- Job: leads overflowing disinfectant from a fogging unit down through a robot's electrics bay, and lets it out under the robot.
- Heights are in mm above the ground.
- Floor plate: painted mild steel, from 116 to 120. It holds the part, and its hole can suit it.
- Deck: top at 370, with a 30 mm hole on the same axis, closed round the part by a rubber grommet. Spilt liquid may stand on the deck.
- Tray above the deck: its underside is at 390.5.
- Silicone hose, 18 outside: comes down on the axis, ends at 357, and must slip in and out freely when the unit above is lifted.
- A castor wheel swings below, up to 75.
- Liquid: dilute chlorine or peroxide, rarely, without pressure. None may reach the bay.
- 300 a year.

A straight drop needs only a piece of tube, sawn to length and welded into the floor plate. I take stainless steel 316, since disinfectant wets the bore, where paint wouldn't reach.

The diameter lies between the hose and the deck's hole. A tube of 25 by 1 has a bore of 23, which leaves 2.5 mm all round the 18 mm hose, and 2.5 mm outside for the grommet's rubber.

It runs from 100 to 385 mm, so it is 285 long. The top stands 15 above the deck, so a puddle there can't run in, and stays 5.5 below the tray. The hose reaches 28 mm into it. The lower end stands 16 below the floor plate, so drops fall off instead of creeping along the plate, and it is 25 above the castor wheel.

The part in CadQuery (millimetres):

```python
"""Downpipe. z = 0 is its lower end, 100 above the ground."""

import cadquery as cq

DOWNPIPE_D = 25
DOWNPIPE_WALL = 1
DOWNPIPE_Z = 100
DOWNPIPE_TOP = 385

result = (
    cq.Workplane("XY")
    .circle(DOWNPIPE_D / 2)
    .circle(DOWNPIPE_D / 2 - DOWNPIPE_WALL)
    .extrude(DOWNPIPE_TOP - DOWNPIPE_Z)
)
```
